Two of these half rings, 40,000 a year, guide the magnetic field of a cable carrying up to 500 A DC through two flat sensors, one at each joint of a current transmitter that opens round the cable. Opposed ends face each other across 3.3 mm, and each sensor, 5.2 mm wide radially and 3.4 mm high, is centred 18.1 mm from the window's axis. The tighter of the two plastic housings leaves a space between radii of 14.6 and 21.6 mm round that axis, 7.5 mm high, where resin covers the part and it works at -20 to 60 °C.

The end face has to cover the sensor, so the section is 6 mm radially by 6.5 mm high, between radii of 15.1 and 21.1 mm. That leaves about 0.5 mm to the housing's walls for glue and resin, and 1 mm of resin on top.

Across both gaps, 500 A gives 4π x 10⁻⁷ x 500 / 0.0066 = 0.095 T. Fringing raises the steel to an estimated 0.35 T, still to be tested. Ferrite saturates near 0.4 T; grain-oriented steel has ample reserve.

Strip 0.23 mm thick is wound to a full ring, so the grain follows the flux all the way round. The ring is annealed, bonded with resin and cut in two. Cutting and grinding take 1 mm from each half, which is why the ends lie 1 mm off the ring's centre. Both ends are ground in one pass to lie in one plane. Phosphate keeps off rust and takes the glue.

The part in FreeCAD (millimetres):

```python
"""Core."""

import FreeCAD as App
import Part
from FreeCAD import Vector

CORE_IN, CORE_OUT, CORE_H = 15.1, 21.1, 6.5
CORE_CUT = 1  # lost from each half by cutting and grinding


def make_core(stock=0):
    """Half of a wound ring, with its ground ends at y = 0."""
    center = Vector(0, -CORE_CUT, 0)
    ring = Part.makeCylinder(CORE_OUT, CORE_H, center).cut(
        Part.makeCylinder(CORE_IN, CORE_H, center)
    )
    half = Part.makeBox(
        4 * CORE_OUT, 2 * CORE_OUT, CORE_H, Vector(-2 * CORE_OUT, -stock, 0)
    )
    return ring.common(half)


result = make_core()
Part.show(result)
```
